- One a year. It surrounds the seals of a 1400 mm sliding piston at the front of an underwater hull.
- Datum: piston axis and the housing's back face; angles from the top toward port.
- Inside: a stack of loose seal rings, 1504 mm outside and 76.2 mm long, centred on a plug and potted with resin, which wants about 8 mm of thickness.
- Back: 24 M20 bolts on a 1644 circle, the first at the top, entering 25 mm; two 16 mm dowels at ±82.5° on it, standing 19 mm in.
- Front: a retainer held by 24 M12 screws on a 1590 circle, the first at the top, entering 19 mm.
- A leak probe, M22 x 1.5, must reach the stack at 142°, 25.4 mm from the back.
- Outside diameter at most 1780. Sea water; 3 bar across the seals.

Potting the seal rings frees this part from any fine bore. It is a plain ring, flame-cut from 76.2 mm S355 plate, as long as the stack. The bore is 1520, which gives the resin its 8 mm, and stays bare so that the resin grips.

Nothing is welded to it, so it stays flat and can serve as the reference for its neighbours. At 1770 outside, the section is 125 mm wide. Three bar on the seals' annulus pushes with about 30 kN, little for 24 M20 bolts.

Their threads are 32 mm deep from the back and the M12 threads 22 mm from the front, so the two rows do not meet. The probe's port runs in radially between two bolts. Dowel seats are 16.5 mm wide and 24 deep. The outside is ground, nickel-plated and then chromed against the sea: chrome alone has fine cracks, through which the steel would rust.

The part in build123d (millimetres):

```python
"""Seal housing."""

import math
from build123d import *

T13 = 12.7
T19 = 19.05
T76 = 76.2
CHOCK_T = 8
PITCH = {3: 0.5, 4: 0.7, 5: 0.8, 6: 1, 8: 1.25, 10: 1.5, 12: 1.75, 14: 1.5, 16: 2, 18: 1.5, 20: 2.5, 22: 1.5, 24: 3, 27: 2, 30: 3.5, 33: 3.5, 36: 4, 42: 4.5}
TAP_DRILL = {3: 2.5, 4: 3.3, 5: 4.2, 6: 5, 8: 6.8, 10: 8.5, 12: 10.2, 14: 12.5, 16: 14, 18: 16.5, 20: 17.5, 22: 20.5, 24: 21, 27: 25, 33: 29.5, 42: 37.5}
DRILL_POINT = 0.3  # of the diameter, 118 degrees
RING_BOLTS = 24
DOWEL_SLIP = 16.5
PROBE_PORT = 22
HOUSING_R = 885
GLAND_BOLT_R, RETAINER_SCREW_R = 822, 795
SEAL_GROOVE = T19
LANTERN_T = T13
CARTRIDGE_R = 752
GLAND_DOWEL_ANGLES = (-82.5, 82.5)
GLAND_DOWEL_SEAT = 24
PROBE_ANGLE = 142


def sin(degrees):
    return math.sin(math.radians(degrees))


def cos(degrees):
    return math.cos(math.radians(degrees))


def clock(radius, angle):
    return radius * sin(angle), radius * cos(angle)


def circle_of(radius, count, offset=0.5):
    return [clock(radius, 360 / count * (k + offset)) for k in range(count)]


UP, DOWN = (0, 0, 1), (0, 0, -1)


def plain(at, along, d, depth, **more):
    """A drilled hole; depth is that of its full diameter."""
    return dict(at=tuple(at), along=tuple(along), d=d, depth=depth, **more)


def tapped(at, along, size, length, depth=None):
    """A tapped hole; a blind one is drilled three pitches deeper than its thread."""
    return plain(at, along, TAP_DRILL[size], depth or length + 3 * PITCH[size], tap=size, tap_depth=length, pitch=PITCH[size])


def drill(holes, clean=True):
    """Cuts holes in the part that is being built."""
    tools = []
    for hole in holes:
        r, depth = hole["d"] / 2, hole["depth"]
        side = [(r, -1)]
        if "ream" in hole:
            side = [(hole["ream"] / 2, -1), (hole["ream"] / 2, depth)]
        if "tap" in hole:
            side = [(hole["tap"] / 2, -1), (hole["tap"] / 2, hole["tap_depth"]), (r, hole["tap_depth"])]
        if "countersink" in hole:
            side = [(hole["countersink"] / 2 + 1, -1), (r, hole["countersink"] / 2 - r)]
        section = Face(Wire.make_polygon([(u, 0, v) for u, v in [(0, -1), *side, (r, depth), (0, depth + 2 * r * DRILL_POINT)]]))
        tools.append(Plane(hole["at"], z_dir=hole["along"]) * Solid.revolve(section, 360, Axis.Z))
    add(tools, clean=clean, mode=Mode.SUBTRACT)


def circles(points, d, mode=Mode.SUBTRACT):
    with Locations(*points):
        Circle(d / 2, mode=mode)


GLAND_BOLTS = circle_of(GLAND_BOLT_R, RING_BOLTS, 0)
RETAINER_SCREWS = circle_of(RETAINER_SCREW_R, RING_BOLTS, 0)
GLAND_DOWELS = [clock(GLAND_BOLT_R, a) for a in GLAND_DOWEL_ANGLES]
LANTERN_Z, HOUSING_BORE_R = SEAL_GROOVE + LANTERN_T / 2, CARTRIDGE_R + CHOCK_T
PROBE_WAY = (-sin(PROBE_ANGLE), -cos(PROBE_ANGLE), 0)
HOUSING_HOLES = [*[tapped((*p, 0), UP, 20, 32) for p in GLAND_BOLTS], *[tapped((*p, T76), DOWN, 12, 22) for p in RETAINER_SCREWS],
                 *[plain((*p, 0), UP, DOWEL_SLIP, GLAND_DOWEL_SEAT) for p in GLAND_DOWELS],
                 tapped((*clock(HOUSING_R, PROBE_ANGLE), LANTERN_Z), PROBE_WAY, PROBE_PORT, 20, HOUSING_R - HOUSING_BORE_R + 0.5)]
outer_r = HOUSING_R
inner_r = HOUSING_BORE_R
t = T76
cut = ()
cut_d = 0
holes = HOUSING_HOLES

with BuildPart() as part:
    with BuildSketch():
        Circle(outer_r)
        Circle(inner_r, mode=Mode.SUBTRACT)
        if cut:
            circles(cut, cut_d)
    extrude(amount=t)
    if holes:
        drill(holes)

result = part.part
```
